We need the housing that closes the base of a ceiling-hung robot and keeps purge air in, at up to 5 kPa. Datum: the shoulder axis, x toward the motor, z from the housing's foot.

It stands on a flat flange (x −77 to 168, y ±112.5) between two beams 192 mm apart. The flange has M5 threads at x −35, 45 and 125, y ±88. Inside, a motor 80 mm square at x 100 reaches z 127.

A connector panel, 107 × 113 × 4 mm, is centred on the axis with its outer face at z 169. Rubber gaskets, 0.85 mm thick when clamped, lie under the panel and under the housing's foot. The panel's eight M3 screws are at x ±48.5 with y 0 and ±51.5, and at x 0 with y ±51.5. The wiring below it needs 88 × 94 mm.

The +x wall carries an M32 vent at y 47, z 110. The +y wall carries two M10 switches at x 5, z 45 and 102. An M4 earth lug goes inside. 300 a year, indoors, in solvent vapour.

This is a deep, closed box with a few accurate seats. At 300 a year I sand cast it in A356 and mill only those seats.

The walls are 4 mm. The body shrinks from 224 × 164 mm at the foot to 206 × 144 at the roof, 171 mm up. That is about 3 degrees a side, so pattern and core draw freely; the ledge round the panel's opening has a draft of its own. A rim of 241 × 189 × 4 mm takes the six flange screws outside the sealed room and still passes between the beams.

The panel lies in a milled recess, 2 mm below the roof. A 4 mm roof is too thin for its threads, so a ledge 12 mm deep runs round the opening. It takes M3 threads 7 mm deep, and the earth screw from below, on a bare spot face. Upright, the ledge's outer sides would drag along 15 mm of the core and could tear it, so they have 2 degrees of draft, which widens the ledge by 0.5 mm a side at the roof.

Vent and switches pass through plain holes, 0.5 mm over their stems, square to the sloping walls. The foot's outer edge and the recess's rim are broken 0.5 mm. So are the foot's inner edge and both edges of the wiring's opening, where leads and hands pass and a sharp edge would cut them.

CAD program (FreeCAD, mm):

```python
"""Base housing."""

import math

import FreeCAD as App
import Part
from FreeCAD import Vector


def rows_of(xs, y):
    """Points at each x, on both sides of the middle plane."""
    return [(x, side * y) for x in xs for side in (-1, 1)]


EDGE_BREAK = 0.5
CAST_R = 2  # inside the castings
GASKET_FITTED = 0.85
PITCH = {3: 0.5, 4: 0.7, 5: 0.8, 6: 1}
CLEAR = {3: 3.4, 4: 4.5, 5: 5.5, 6: 6.6}
EARTH_PAD = 12
EARTH_DEPTH = 7.5
PORT = 10
HOUSING_X, HOUSING_FOOT, HOUSING_TOP, HOUSING_H, HOUSING_R = 45, (224, 164), (206, 144), 171, 6
HOUSING_WALL = 4
RIM, RIM_T, RIM_R = (241, 189), 4, 8
HOUSING_SCREWS = rows_of((HOUSING_X - 80, HOUSING_X, HOUSING_X + 80), 88)
PANEL, PANEL_T, PANEL_R, PANEL_SUNK = (107, 113), 4, 5, 2
PANEL_SEAT = HOUSING_H - PANEL_SUNK - PANEL_T - GASKET_FITTED
HATCH, HATCH_LEDGE, LEDGE_SUNK = (88, 94), 12, 1  # the earth lug's pad is faced so far into the ledge
PANEL_SCREWS = rows_of((-48.5, 0, 48.5), 51.5) + [(-48.5, 0), (48.5, 0)]
HOUSING_EARTH = (38, 54)
VENT = {"at": (47, 110), "thread": 32}
SWITCH = {"at": [(5, 45), (5, 102)]}
WALL_PLAY = 0.5  # of their stems in the wall
HOUSING_PAD = PANEL_SEAT - HATCH_LEDGE + LEDGE_SUNK


def hole(points, d, z0, z1):
    return [Part.makeCylinder(d / 2, abs(z1 - z0), Vector(x, y, min(z0, z1))) for x, y in points]


def tapped(points, d, mouth, depth):
    """Blind threads from the face at mouth, upward for a positive depth; the core hole goes two pitches further."""
    core = mouth + depth + math.copysign(2 * PITCH[d], depth)
    return hole(points, d, mouth, mouth + depth) + hole(points, d - PITCH[d], mouth, core)


def cross_hole(start, out, d, depth):
    """A hole through a wall, from a place on its outside; the cutter stands clear of both faces."""
    return Part.makeCylinder(d / 2, depth + 2, start + out, -out)


def rounded_plan(size, r, x=0, z=0):
    """The outline of a rounded rectangle at height z."""
    dx, dy = size[0] / 2 - r, size[1] / 2 - r
    centres = [(x + dx, dy), (x - dx, dy), (x - dx, -dy), (x + dx, -dy)]
    arcs = [Part.makeCircle(r, Vector(cx, cy, z), Vector(0, 0, 1), 90 * i, 90 * i + 90)
            for i, (cx, cy) in enumerate(centres)]
    edges = []
    for i, arc in enumerate(arcs):
        following = arcs[(i + 1) % 4]
        edges += [arc, Part.makeLine(arc.Vertexes[-1].Point, following.Vertexes[0].Point)]
    return Part.Wire(edges)


def prism(size, r, z0, z1, x=0, taper=0):
    """A rounded block from z0 to z1, narrowing towards z1 by the taper."""
    plan = rounded_plan(size, r, x, z0)
    if not taper:
        return Part.Face(plan).extrude(Vector(0, 0, z1 - z0))
    inset = abs(z1 - z0) * math.tan(math.radians(taper))
    end = rounded_plan([v - 2 * inset for v in size], r - inset, x, z1)
    return Part.makeLoft([plan, end], True)


def break_rim(size, r, face, way, x=0):
    """Breaks the edge of an opening; way is 1 where the face looks up. The cutter's slope runs on into the opening."""
    return prism([v + 4 * EDGE_BREAK for v in size], r + 2 * EDGE_BREAK,
                 face + way * EDGE_BREAK, face - way * 2 * EDGE_BREAK, x, taper=45)


def housing_body(wall=0):
    """The tapered body, smaller by wall."""
    plans = []
    for z in (0, HOUSING_H - wall):
        size = [foot + (top - foot) * z / HOUSING_H - 2 * wall for foot, top in zip(HOUSING_FOOT, HOUSING_TOP)]
        plans.append(rounded_plan(size, HOUSING_R - wall / 2, HOUSING_X, z))
    body = Part.makeLoft(plans, True)
    return body.makeFillet(3, [e for e in body.Edges if e.CenterOfMass.z > HOUSING_H - wall - 0.01])


def housing_outside():
    """The body on its rim."""
    rim = prism(RIM, RIM_R, 0, RIM_T, HOUSING_X, taper=2)
    rim = rim.makeFillet(1, [e for e in rim.Edges if e.CenterOfMass.z > RIM_T - 0.01])
    outside = rim.fuse(housing_body()).removeSplitter()
    return outside.makeFillet(1, [e for e in outside.Edges
                                  if abs(e.CenterOfMass.z - RIM_T) < 0.01
                                  and abs(e.CenterOfMass.x - HOUSING_X) < HOUSING_FOOT[0] / 2
                                  and abs(e.CenterOfMass.y) < HOUSING_FOOT[1] / 2])


def housing_wall(side, along, z):
    """A place on the outside of the housing's rear wall (side 0) or far flank (side 1), and the way out."""
    slope = (HOUSING_FOOT[side] - HOUSING_TOP[side]) / 2 / HOUSING_H
    half = HOUSING_FOOT[side] / 2 - slope * z
    if side:
        return Vector(along, half, z), Vector(0, 1, slope)
    return Vector(HOUSING_X + half, along, z), Vector(1, 0, slope)


VENT_WALL, SWITCH_WALLS = housing_wall(0, *VENT["at"]), [housing_wall(1, *at) for at in SWITCH["at"]]


def ledge_block():
    """The ledge before it is opened. Its sides have draft, so that the core draws."""
    return prism((PANEL[0] + 10.3, PANEL[1] + 10.3), 8, HOUSING_H, PANEL_SEAT - HATCH_LEDGE, taper=2)


def housing_room():
    """The inside of the housing, less the ledge round the hatch."""
    roof = prism(HOUSING_FOOT, HOUSING_R, HOUSING_H - HOUSING_WALL, HOUSING_H)
    ledge = roof.fuse(ledge_block()).removeSplitter()
    ledge = ledge.makeFillet(CAST_R, [e for e in ledge.Edges
                                      if abs(e.CenterOfMass.z - (HOUSING_H - HOUSING_WALL)) < 0.01
                                      and abs(e.CenterOfMass.x) < PANEL[0] - 20
                                      and abs(e.CenterOfMass.y) < PANEL[1] - 40])
    return housing_body(HOUSING_WALL).cut(ledge)


def panel_recess():
    return prism((PANEL[0] + 1, PANEL[1] + 1), PANEL_R + 0.5, PANEL_SEAT, HOUSING_H)


part = housing_outside()
part = part.makeChamfer(EDGE_BREAK, [e for e in part.Edges if e.CenterOfMass.z < 0.01])
part = part.cut(housing_room())
part = part.cut(panel_recess())
part = part.makeChamfer(EDGE_BREAK, [e for e in part.Edges
                                     if e.CenterOfMass.z > HOUSING_H - 0.01
                                     and abs(e.CenterOfMass.x) < PANEL[0] / 2 + 1
                                     and abs(e.CenterOfMass.y) < PANEL[1] / 2 + 1])

cutters = [prism(HATCH, 7, PANEL_SEAT - HATCH_LEDGE, HOUSING_H)]
# leads and hands pass both edges of the wiring's opening, and the foot's inner edge
cutters.append(break_rim(HATCH, 7, PANEL_SEAT, 1))
cutters.append(break_rim(HATCH, 7, PANEL_SEAT - HATCH_LEDGE, -1))
cutters.append(break_rim([v - 2 * HOUSING_WALL for v in HOUSING_FOOT], HOUSING_R - HOUSING_WALL / 2, 0, -1, HOUSING_X))
cutters += hole(HOUSING_SCREWS, CLEAR[5], 0, RIM_T)
cutters += tapped(PANEL_SCREWS, 3, PANEL_SEAT, -7)
cutters += hole([HOUSING_EARTH], EARTH_PAD, PANEL_SEAT - HATCH_LEDGE, HOUSING_PAD)
cutters += tapped([HOUSING_EARTH], 4, HOUSING_PAD, EARTH_DEPTH)
for (start, out), stem in [(VENT_WALL, VENT["thread"])] + [(wall, PORT) for wall in SWITCH_WALLS]:
    cutters.append(cross_hole(start, out, stem + WALL_PLAY, HOUSING_WALL))
for cutter in cutters:
    part = part.cut(cutter)

result = part
Part.show(result)
```
